This strip bridges the index knuckle on a therapy glove. It joins the panel on the back of the hand to the finger's cover, and must bend with the knuckle while keeping its length.

Three bellows mounts stand in a row above it. From the first one's foot (x toward the wrist, y away from the skin), the feet are at (0, 0), (-20.2, -9.4) and (-26, -31) mm, turned by 0, 50 and 100 degrees in the resting glove. Each foot is 15 mm wide and needs 10 mm of flat along the finger. The second and third are pinned through the strip by two 4 mm collars, 7.5 mm apart across it, with plates 1.4 mm below the feet.

The hand panel ends 5 mm beyond the first foot, and the finger's cover starts 5 mm beyond the third. The bellows stretches the strip with up to 23 N. It is worn against skin. Quantity: 20,000 a year.

The strip bends one way only, so it can be cut flat and rolled over the knuckle. I die-cut it from a 2 mm laminate: 1.5 mm knit-faced neoprene with 0.5 mm woven nylon bonded all over its skin side, the nylon's warp running along the finger. The plates then squeeze the neoprene by 0.6 / 1.5 = 40 % at the pinned feet.

It tapers from 19 mm at the hand to 18 mm at the third foot, which leaves about 1.5 mm or more beside the 15 mm feet for the edge stitching. In plain 2 mm neoprene, the full width between the feet carries 23 / (18 x 2) = 0.64 N/mm2. With a modulus of roughly 2 N/mm2 for knit-faced neoprene, that stretches it by about 30 %, or 7 mm on the 24 mm between the pinned feet. So neoprene alone does not keep its length.

The woven nylon takes the pull instead, as the collars and both end seams go through it. Between the feet it carries 23 / (18 x 0.5) = 2.6 N/mm2. Reckoned with a low modulus of 100 N/mm2 for woven nylon along its warp, that stretches it by 2.6 %, or 0.6 mm on the same 24 mm. Two 4 mm holes at the third foot leave 10 mm of width, so the nylon carries 23 / (10 x 0.5) = 4.6 N/mm2 there, which it bears easily. How well the strip keeps its length is still to be tested.

Between the feet the outer face bends at about 15 mm radius. That is the largest arc that still leaves each foot its 10 mm flat, and it spreads the bend instead of creasing the foam. The ends lie exactly where the hand panel stops and the finger's cover begins, so both seams are edge to edge with no double layer on the knuckle.

CAD program (CadQuery, mm):

```python
"""Index tongue."""

import math
import cadquery as cq

SECTIONS = {"Knuckle folds": (30, 50)}
CLIP_L = 7
RISE = 15.5  # from the fabric to the bellows' axis
COLLAR_D = 4
PEG_PITCH = 7.5
BLACK_T = 2  # 1.5 of neoprene, and 0.5 of woven nylon bonded under it to keep its length
SEAT = 10  # the flat that a clip's foot presses into the fabric
TONGUE_W, TONGUE_END = 19, 18

# The feet of the second clip to the fourth, seen from the second; z is the axis that the folds bend about
length, bend = SECTIONS["Knuckle folds"]
radius = length / math.radians(bend) - RISE
step = (
    cq.Location((-CLIP_L / 2, -radius, 0))
    * cq.Location((0, 0, 0), (0, 0, 1), bend)
    * cq.Location((-CLIP_L / 2, radius, 0))
)
seats = [cq.Location(), step, step * step]


def along(seat, x):
    """A point on the flat of a seat, in the plane that the digit bends in."""
    return (seat * cq.Location((x, 0, 0))).toTuple()[0][:2]


# The knuckle that it is laid over, rounded between the seats
flat = SEAT / 2 + 0.1
knuckle = (
    cq.Workplane("XY")
    .moveTo(*along(seats[0], -SEAT / 2))
    .lineTo(*along(seats[0], -flat))
    .tangentArcPoint(along(seats[1], flat), relative=False)
    .lineTo(*along(seats[1], -flat))
    .tangentArcPoint(along(seats[2], flat), relative=False)
    .lineTo(*along(seats[2], -SEAT / 2))
    .close()
    .extrude(TONGUE_W, both=True)
)

# The sides narrow evenly from the first seat to the last, and on past it
chord = cq.Vector(*along(seats[2], 0), 0)
far_w = 2 * TONGUE_END - TONGUE_W
sides = (
    cq.Workplane(cq.Plane(origin=(0, 0, 0), xDir=chord, normal=chord.cross(cq.Vector(0, 0, 1))))
    .polyline(
        [
            (0, -TONGUE_W / 2),
            (2 * chord.Length, -far_w / 2),
            (2 * chord.Length, far_w / 2),
            (0, TONGUE_W / 2),
        ]
    )
    .close()
    .extrude(60, both=True)
)

# The outer face of the tongue, without the sides and the underside of the knuckle
skin = (
    knuckle.intersect(sides)
    .faces("not(>Z or <Z)")
    .filter(lambda face: face.normalAt().x < 0.5)
)

# Fabric under the skin
layers = [cq.Solid.makeSolid(face.thicken(-BLACK_T).Shells()[0]) for face in skin.vals()]
tongue = cq.Workplane(obj=layers[0].fuse(*layers[1:]).clean())

# A clip's pegs stand across the digit
for seat in seats[1:]:
    peg_holes = (
        cq.Workplane(cq.Plane(seat * cq.Location((0, -6, 0), (1, 0, 0), -90)))
        .pushPoints([(0, -PEG_PITCH / 2), (0, PEG_PITCH / 2)])
        .circle(COLLAR_D / 2)
        .extrude(10)
    )
    tongue = tongue.cut(peg_holes)

result = tongue
```
